This cap closes the rod end of an electric cylinder, guides the rod and locates the cylinder in the customer's machine. Datum: mounting face, with distances toward the rear.

- Machine side: a 30 h7 spigot reaching 10 mm in front of the datum.
- Barrel: 45.5 mm square, end face at 26 mm, with a 37 mm seat 6 mm deep and a 3 mm dowel at 19.5 mm across, 9 mm up. Sealed by an O-ring 34 x 1.5.
- Four M6 screws on a 32.5 mm square, with heads 10 mm in diameter from the datum to 19 mm.
- Parts to hold: bush 20 x 24 x 25, ending at 22.5 mm; snap-in wiper 20 x 26 x 5.5 at the front; rubber ring 31.8 x 5 behind the bush.
- The 31 mm piston meets that ring at 27.5 mm at worst.
- 2,100 N through the screws, both ways.
- Splashes indoors. Quantity: 400 a year.

Nearly every surface is round about the rod, so the cap is turned from 6061; then the square and the screw holes are milled. Barrel spigot and bush seat are cut in one chucking, which keeps the rod true to the barrel.

The square is only 16 mm thick. In front of it a 33 mm boss runs to the mounting face, and the screw heads stand free beside it with about 1.5 mm of gap. Each head sinks 9 mm into the square and clamps on the 7 mm left.

A closed groove in the nose holds the wiper and leaves 2 mm of wall under the 30 mm spigot. At the rear, a 32 mm recess 9 mm deep takes the rubber ring and lets the piston run in. The O-ring groove's 34.7 mm floor leaves 1.15 mm for the 1.5 mm cord.

CAD program (build123d, mm):

```python
"""Front cap."""

from build123d import *

BODY, BODY_R = 45.5, 4
BOLT_SQUARE = 32.5  # ISO 15552 size 32, on the front and the rear face
BOLT_HOLE = 6.6
LEAD_IN, EDGE = 0.5, 0.3
DOWEL_D = 3
DOWEL_LEN = 10
DOWEL_DEPTH = DOWEL_LEN / 2 + 1
CAP_DOWEL = (19.5, 9)  # clocks the cap to the barrel
BORE = 32  # the barrel's bore; the cap's recess is as wide, and needs no fine fit
SEAT_D = 37
CAP_LEN, BOSS_D, BOSS_LEN = 26, 33, 10
NOSE_D, NOSE_LEN = 29.99, 10
SPIGOT_D, SPIGOT_LEN = SEAT_D - 0.06, 5.5
GLAND_D, GLAND_W, GLAND_FROM = 34.7, 2.15, 1.5  # squeezes the O-ring by 22%, and is 71% filled
FRONT_RECESS_D, FRONT_RECESS_DEPTH = BORE, 9  # the piston's nose runs into it
WIPER_D = 26
WIPER_GROOVE_W, WIPER_LIP_D, WIPER_LIP_T = 4.15, 22.5, 1.5  # closed groove of ISO 6195 type C
BUSH_BORE, BUSH_D, BUSH_LEN = 20, 24, 25  # ISO 2795
HEAD_LEN = 19
HEAD_HOLE = 10.5
FRONT_BUMPER_X = CAP_LEN + SPIGOT_LEN - FRONT_RECESS_DEPTH


def square(side, y=0):
    return [(sx * side / 2, y + sy * side / 2) for sx, sy in ((1, 1), (-1, 1), (-1, -1), (1, -1))]


BOLTS = square(BOLT_SQUARE)


def half_section(outside, inside=None):
    """The face to revolve about z between two outlines that run the same way."""
    inside = inside or [(0, outside[0][1]), (0, outside[-1][1])]
    corners = list(dict.fromkeys((d / 2, z) for d, z in outside + inside[::-1]))
    with BuildSketch(Plane.XZ) as section:
        with BuildLine():
            Polyline(corners, close=True)
        make_face()
    return section.sketch


def pin_outline(d, start, end, edge=EDGE):
    return [(d - 2 * edge, start), (d, start + edge), (d, end - edge), (d - 2 * edge, end)]


def bore_outline(d, start, end, edge=EDGE):
    return [(d + 2 * edge, start), (d, start + edge), (d, end - edge), (d + 2 * edge, end)]


def circles(places, d, z):
    with BuildSketch(Plane.XY.offset(z)) as sketch:
        with Locations(*places):
            Circle(d / 2)
    return sketch.sketch


def body_square(z=0):
    with BuildSketch(Plane.XY.offset(z)) as sketch:
        RectangleRounded(BODY, BODY, BODY_R)
    return sketch.sketch


def spigot_outline(face, way, gland=True):
    """A cap's spigot in the barrel, from the cap's face to its tip."""
    groove = [(SPIGOT_D, GLAND_FROM), (GLAND_D, GLAND_FROM), (GLAND_D, GLAND_FROM + GLAND_W), (SPIGOT_D, GLAND_FROM + GLAND_W)]
    steps = [(SPIGOT_D, 0), *(groove if gland else []), (SPIGOT_D, SPIGOT_LEN - 1), (SPIGOT_D - 2 * LEAD_IN, SPIGOT_LEN)]
    return [(d, face + way * z) for d, z in steps]


NOSE = [(NOSE_D - 2, -NOSE_LEN), (NOSE_D, 1 - NOSE_LEN), (NOSE_D, 0), *pin_outline(BOSS_D, 0, BOSS_LEN)[:2], (BOSS_D, BOSS_LEN)]
WIPER_GROOVE = (WIPER_LIP_T - NOSE_LEN, WIPER_LIP_T + WIPER_GROOVE_W - NOSE_LEN)
WIPER_SEAT = [*bore_outline(WIPER_LIP_D, -NOSE_LEN, 0)[:2], (WIPER_LIP_D, WIPER_GROOVE[1]), (BUSH_BORE + 1, WIPER_GROOVE[1])]
BUSH_SEAT = [
    (BUSH_BORE + 1, FRONT_BUMPER_X - BUSH_LEN), (BUSH_D, FRONT_BUMPER_X - BUSH_LEN), (BUSH_D, FRONT_BUMPER_X - 1),
    (BUSH_D + 2 * EDGE, FRONT_BUMPER_X), (FRONT_RECESS_D, FRONT_BUMPER_X), *bore_outline(FRONT_RECESS_D, 0, CAP_LEN + SPIGOT_LEN)[2:]]

with BuildPart() as cap:
    extrude(body_square(BOSS_LEN), CAP_LEN - BOSS_LEN)
    revolve(half_section(NOSE + spigot_outline(CAP_LEN, 1)), Axis.Z)
    revolve(half_section(WIPER_SEAT + BUSH_SEAT), Axis.Z, mode=Mode.SUBTRACT)
    extrude(circles([(0, 0)], WIPER_D, WIPER_GROOVE[0]), WIPER_GROOVE_W, mode=Mode.SUBTRACT)
    extrude(circles(BOLTS, HEAD_HOLE, 0), HEAD_LEN, mode=Mode.SUBTRACT)
    extrude(circles(BOLTS, BOLT_HOLE, 0), CAP_LEN, mode=Mode.SUBTRACT)
    extrude(circles([CAP_DOWEL], DOWEL_D, CAP_LEN), -DOWEL_DEPTH, mode=Mode.SUBTRACT)

result = cap.part
```
